This ring joins a prosthetic arm to the wearer's laminated socket, and the arm turns in it by hand. Heights are from its lower face.

- The laminate is built up on a 60 mm diameter and must not let the ring turn or pull out.
- A 45.9 mm spigot centres the arm from below.
- Two washers, 50 mm outside and 46.3 mm inside, grip the ring with 800 N. One lies on the lower face, the other 3 mm above it.
- A 53.5 mm clamp disc and a 54 mm plate go in from above, up to 9.4 mm.
- A 3 mm pin at 26.8 mm radius stands 1.3 mm above the lower face. It must stop the arm at 90° each way.
- The housing below is 64 mm across.
- Loads: 7.6 N m of twist before the washers slip, and about 6 N m of bending.
- 200 a year.

Every face but the stop slot is round, so the ring is turned from 6061-T6, which is light and takes a knurl well.

The 60 mm band is diamond-knurled against twist. Below it a 57 mm neck, 3 mm high, fills with resin between the band and a 62 mm collar. That holds the ring against pull.

Inside, a 3 mm flange with a 46 mm bore runs on the spigot and lies between the washers. Above it the bore opens to 54.5 mm, so that the clamp disc and plate drop in. The 16 mm height leaves the plate sunk 6.6 mm below the rim.

The stop slot is milled 1.5 mm deep into the lower face, which clears the pin's end by 0.2 mm. It is 3.5 mm wide, so its inner edge lies at 25.05 mm radius, just outside the washer. Its ends are centred 89.5° each way; the pin's play in the width makes up the rest of the 90°.

The part in build123d (millimetres):

```python
"""Socket ring. Its band is diamond-knurled on the lathe, to key into the laminated socket; drawn plain"""

import math
from build123d import *

def polar(r, angle, about=(0, 0)):
    return (about[0] + r * math.cos(math.radians(angle)), about[1] + r * math.sin(math.radians(angle)))


TURNTABLE_RANGE = 90  # each way
LEAD_IN = 0.3
RING_H = 16
RING_D, RING_BORE = 60, 54.5
RING_COLLAR_D, RING_COLLAR_H = 62, 2.3
RING_NECK_D, KNURL_FROM = 57, 5.3
RING_FLANGE = 3
SPIGOT_D = 46
STOP_PIN_D = 3
STOP_SLOT_W, STOP_SLOT_DEEP, TURN_STOP_R = 3.5, 1.5, 26.8


def corners(points):
    """The edges of a closed outline through (x, y) or (x, y, corner radius)."""
    spots, ends, edges = [Vector(*p[:2]) for p in points], [], []
    for k, p in enumerate(points):
        here, r = spots[k], p[2] if len(p) > 2 else 0
        back, on = (spots[k - 1] - here).normalized(), (spots[(k + 1) % len(spots)] - here).normalized()
        half = math.radians(back.get_angle(on)) / 2
        ends.append((here + back * r / math.tan(half), here + (back + on).normalized() * (r / math.sin(half) - r), here + on * r / math.tan(half)) if r else (here,))
    for before, corner in zip([ends[-1], *ends], ends):
        if (corner[0] - before[-1]).length > 1e-6:
            edges.append(Edge.make_line(before[-1], corner[0]))
        if len(corner) > 1:
            edges.append(Edge.make_three_point_arc(*corner))
    return edges


def outline(points):
    face = Face(Wire(corners(points)))
    return face if face.normal_at().Z > 0 else -face


def half_section(points):
    """A turned piece's section from (radius, z) or (radius, z, corner radius)."""
    return Plane.XZ * outline(points)


def arc_slot(r, width, middle, half):
    """A slot on the radius r, whose ends are centred half degrees to each side of middle."""
    a, b, w = middle - half, middle + half, width / 2
    return Face(Wire([Edge.make_three_point_arc(polar(r + w, a), polar(r + w, middle), polar(r + w, b)),
                      Edge.make_three_point_arc(polar(r + w, b), polar(w, b + 90, polar(r, b)), polar(r - w, b)),
                      Edge.make_three_point_arc(polar(r - w, b), polar(r - w, middle), polar(r - w, a)),
                      Edge.make_three_point_arc(polar(r - w, a), polar(w, a - 90, polar(r, a)), polar(r + w, a))]))


def stop_half_angle(r, travel):
    """Half the arc of a slot in which the stop pin turns by travel each way."""
    return travel - math.degrees((STOP_SLOT_W - STOP_PIN_D) / 2 / r)


RING_OUTSIDE = [(RING_COLLAR_D / 2 - LEAD_IN, 0), (RING_COLLAR_D / 2, LEAD_IN), (RING_COLLAR_D / 2, RING_COLLAR_H), (RING_NECK_D / 2, RING_COLLAR_H), (RING_NECK_D / 2, KNURL_FROM),
                (RING_D / 2, KNURL_FROM), (RING_D / 2, RING_H - 0.5), (RING_D / 2 - 0.5, RING_H)]
RING_INSIDE = [(RING_BORE / 2 + LEAD_IN, RING_H), (RING_BORE / 2, RING_H - LEAD_IN), (RING_BORE / 2, RING_FLANGE), (SPIGOT_D / 2, RING_FLANGE), (SPIGOT_D / 2, LEAD_IN), (SPIGOT_D / 2 + LEAD_IN, 0)]

with BuildPart() as ring:
    revolve(half_section(RING_OUTSIDE + RING_INSIDE), Axis.Z)
    extrude(arc_slot(TURN_STOP_R, STOP_SLOT_W, 0, stop_half_angle(TURN_STOP_R, TURNTABLE_RANGE)), STOP_SLOT_DEEP, dir=(0, 0, 1), mode=Mode.SUBTRACT)

result = ring.part
```
